- The lower part of a slide-in battery case for a toy aircraft. It holds a pouch cell, 25 x 40 x 8 mm, and a socket, 7 x 4 x 4 mm, and locks itself into the bay.
- Datum: centre of the bay plug's face, at the bay's floor; y rearward, z up; mm.
- Plug: blades at 2.5 pitch reach to y 4.6; its body spans z 2.7 to 6.7. Mating takes 10 N.
- Front stop: a fence through (±6.15, 0.8) and (±13.8, 8.25), then straight back.
- Rails carry the case at z 0.85; ribs above allow z 12.1 for tray and lid together.
- Two ridges on the floor, x ±8.9 to ±11.3, y 51 to 52.3, 0.85 high, are there to lock behind.
- The floor is open for a thumb from y 44 to the tail, which slopes from y 53 at the floor to y 58.8 at the case's rim.
- That opening spans x ±2.7 at its front, ±5.1 from y 45.7 to 48, and ±8.6 from y 49.4 on.
- A wrap-round label covers the windows of the closed case.
- Made at 100,000 a year and changed after every flight.

Frequent changing asks for a latch that survives bending, so the tray is PP, moulded with 0.8 mm walls and the latch in one piece.

The latch is a tongue cut from the floor, 22.6 mm wide and 12.6 mm long. Two barbs, 11.8 mm from its root, drop in front of the ridges. Releasing them takes a lift of 0.8 mm. The thumb pad stiffens the tongue from 5.4 mm on, so the strain at the root is about 1.5 x 0.8 x 0.8 x 11.8 / (11.8³ - 6.4³) = 0.8 %, which PP bears again and again. A ribbed thumb pad reaches down through the open floor.

A solid pad would be 2.2 mm thick against walls of 0.8 mm, and would sink and warp the tongue. So it is cored 1.4 mm deep from above, with 0.8 mm left round its edge, and is still about ten times as stiff as the bare tongue. The floor under the socket would be 1.8 mm thick and sink too, so it is cored 1 mm deep from below. The 1 mm slit behind the tongue leaves 0.9 mm at the lower edge of the tail wall, or 0.8 mm square to its slope; with tongue and pad 0.7 mm longer, only 0.2 mm would be left at that edge.

Ledges hold the cell 1.2 mm above the tray's floor, so the tongue has room to rise under it. The side walls leave about 0.2 mm to the cell.

The nose narrows to 12 mm and finds the fence by itself, which lines up the socket before the blades enter. A walled seat holds the socket against the push. A 20 x 24 mm window in the floor saves about 0.35 g; the label over it keeps fingers and grit off the soft cell.

The part in FreeCAD (millimetres):

```python
"""Battery tray, drawn in the aircraft's own axes: the brief's datum lies at (0, -3.85, 8.8) here."""

import FreeCAD as App
import Part
from FreeCAD import Vector
from math import dist, hypot, radians, tan

PACK_WALL = 0.8
RIB = 0.8
DRAFT = tan(radians(0.6))
HULL_Z = 8
TAIL_LEAN_DOWN = 0.53
PACK = [(6, -3), (13.6, 4.5), (13.6, 54.9)]
PACK_Z = 9.7
PACK_SEAM = 19.9
CELL_AT = (0, 27, 11.7)
LATCH_X = (8.9, 11.3)
LATCH_Y = (35, 47.6)  # the slit behind it leaves the tail wall whole
LATCH_SLIT = 1
LATCH_BARB = (46.8, 0.85)
THUMB = [(2.6, 40.4), (4.8, 42), (4.8, 44.4), (8.3, 45.8), (8.3, LATCH_Y[1])]
PLUG = (7, 4, 4)
PLUG_Z = 11.5


def crossing(a, b, c, first, second):
    """Where the edges ab and bc meet once they are moved to their left by first and second."""
    (px, py), (qx, qy) = [((s[1] - e[1]) / dist(s, e), (e[0] - s[0]) / dist(s, e)) for s, e in ((a, b), (b, c))]
    turn = px * qy - py * qx
    return b[0] + (first * qy - second * py) / turn, b[1] + (second * px - first * qx) / turn


def inset(points, by):
    by = by if isinstance(by, list) else [by] * len(points)
    return [crossing(points[k - 1], p, points[(k + 1) % len(points)], by[k - 1], by[k]) for k, p in enumerate(points)]


def plan(points, z=0, by=0, r=0):
    """The outline inside the anticlockwise points, drawn in by so much (or a list, edge by edge), with corners of radius r."""
    centres = inset(inset(points, by), r)
    following = centres[1:] + centres[:1]
    spans, edges = [], []
    for (x0, y0), (x1, y1) in zip(centres, following):
        out = Vector(y1 - y0, x0 - x1, 0).normalize() * r
        spans.append((Vector(x0, y0, z) + out, Vector(x1, y1, z) + out))
    for (a, b), (c, _), (x, y) in zip(spans, spans[1:] + spans[:1], following):
        edges.append(Part.LineSegment(a, b).toShape())
        if r:
            centre = Vector(x, y, z)
            middle = centre + (b + c - centre * 2).normalize() * r
            edges.append(Part.Arc(b, middle, c).toShape())
    return edges


def tower(low, high):
    """A ruled solid between two like outlines whose straight edges are parallel, with truly flat sides."""
    faces = [Part.Face(Part.Wire(low)), Part.Face(Part.Wire(high))]
    for a, b in zip(low, high):
        if len(low) and isinstance(a.Curve, Part.Circle):
            faces += Part.makeRuledSurface(a, b).Faces
        else:
            (a0, a1), (b0, b1) = [[v.Point for v in e.Vertexes] for e in (a, b)]
            faces.append(Part.Face(Part.makePolygon([a0, a1, b1, b0, a0])))
    return Part.Solid(Part.Shell(faces))


def whole(half):
    return half + [(-x, y) for x, y in reversed(half)]


def leans(half):
    """The leans of whole(half), from those of the front, the edges of one side, and the back."""
    return half[1:] + half[-2::-1]


def drawn_in(slopes, height, wall):
    return [s * height + wall * hypot(1, s) for s in slopes]


def oblong(x0, x1, y0, y1):
    (x0, x1), (y0, y1) = sorted((x0, x1)), sorted((y0, y1))
    return [(x0, y0), (x1, y0), (x1, y1), (x0, y1)]


def block(points, root, tip):
    """A rib, pad or pocket that has its size at the tip and widens to its root."""
    return tower(plan(points, root, -DRAFT * abs(tip - root)), plan(points, tip))


def slab(points, z0, z1, r=0):
    return Part.Face(Part.Wire(plan(points, z0, 0, r))).extrude(Vector(0, 0, z1 - z0))


def pack_section(z, wall):
    slopes = leans([DRAFT, DRAFT, DRAFT, TAIL_LEAN_DOWN])
    return plan(whole(PACK), z, drawn_in(slopes, max(PACK_SEAM - z, 0), wall), 1.4 - wall)


def make_battery_tray():
    floor, (root, end), (catch, barb) = PACK_Z + PACK_WALL, LATCH_Y, LATCH_BARB
    tray = tower(pack_section(PACK_Z, 0), pack_section(PACK_SEAM, 0))
    tray = tray.cut(tower(pack_section(floor, PACK_WALL), pack_section(PACK_SEAM, PACK_WALL)))
    for side in (1, -1):  # ledges under the cell, and the socket's seat
        for y in (11, root - 2):
            tray = tray.fuse(slab(oblong(side * 10.3, side * 13, y - RIB / 2, y + RIB / 2), floor - 0.2, CELL_AT[2]))
    face = PACK[0][1] + PACK_WALL
    tray = tray.fuse(block(oblong(-PLUG[0] / 2 - PACK_WALL, PLUG[0] / 2 + PACK_WALL, face - 0.3, face + PLUG[1] + 0.1 + PACK_WALL), floor - 0.2, PLUG_Z + 2.5))
    socket = oblong(-PLUG[0] / 2, PLUG[0] / 2, face + 0.1, face + 0.1 + PLUG[1])
    tray = tray.cut(slab(socket, PLUG_Z, PLUG_Z + PLUG[2]))
    # The floor under the socket is cored from below
    tray = tray.cut(block(socket, PACK_Z, PLUG_Z - PACK_WALL))
    tray = tray.cut(block(oblong(-2.2, 2.2, face - 2, face + 0.5), PACK_SEAM, PLUG_Z + 0.6))
    tray = tray.cut(slab(oblong(-10, 10, 7, root - 4), PACK_Z, floor, 2))
    # The latch: a tongue with a ribbed thumb pad and two barbs
    slit, tongue = [slab(oblong(-LATCH_X[1] - grow, LATCH_X[1] + grow, root, end + grow), PACK_Z, PACK_Z + 2.5)
                    for grow in (LATCH_SLIT, 0)]
    tray = tray.cut(slit.cut(tongue))
    tray = tray.fuse(slab(whole(THUMB), HULL_Z + 0.3, PACK_Z))
    tray = tray.cut(block(inset(whole(THUMB), PACK_WALL), floor, HULL_Z + 0.3 + PACK_WALL))  # the pad is cored from above
    for k in range(3):
        tray = tray.fuse(slab(oblong(-4.2, 4.2, 42.6 + 2 * k, 43.5 + 2 * k), HULL_Z - 0.2, HULL_Z + 0.3))
    for x in (LATCH_X[0], -LATCH_X[1]):
        profile = [(catch - 2.6, PACK_Z), (catch - 0.6, PACK_Z - barb), (catch, PACK_Z - barb), (catch, PACK_Z)]
        wire = Part.makePolygon([Vector(x, y, z) for y, z in profile + profile[:1]])
        tray = tray.fuse(Part.Face(wire).extrude(Vector(LATCH_X[1] - LATCH_X[0], 0, 0)))
    return tray.removeSplitter()


result = make_battery_tray()
Part.show(result)
```
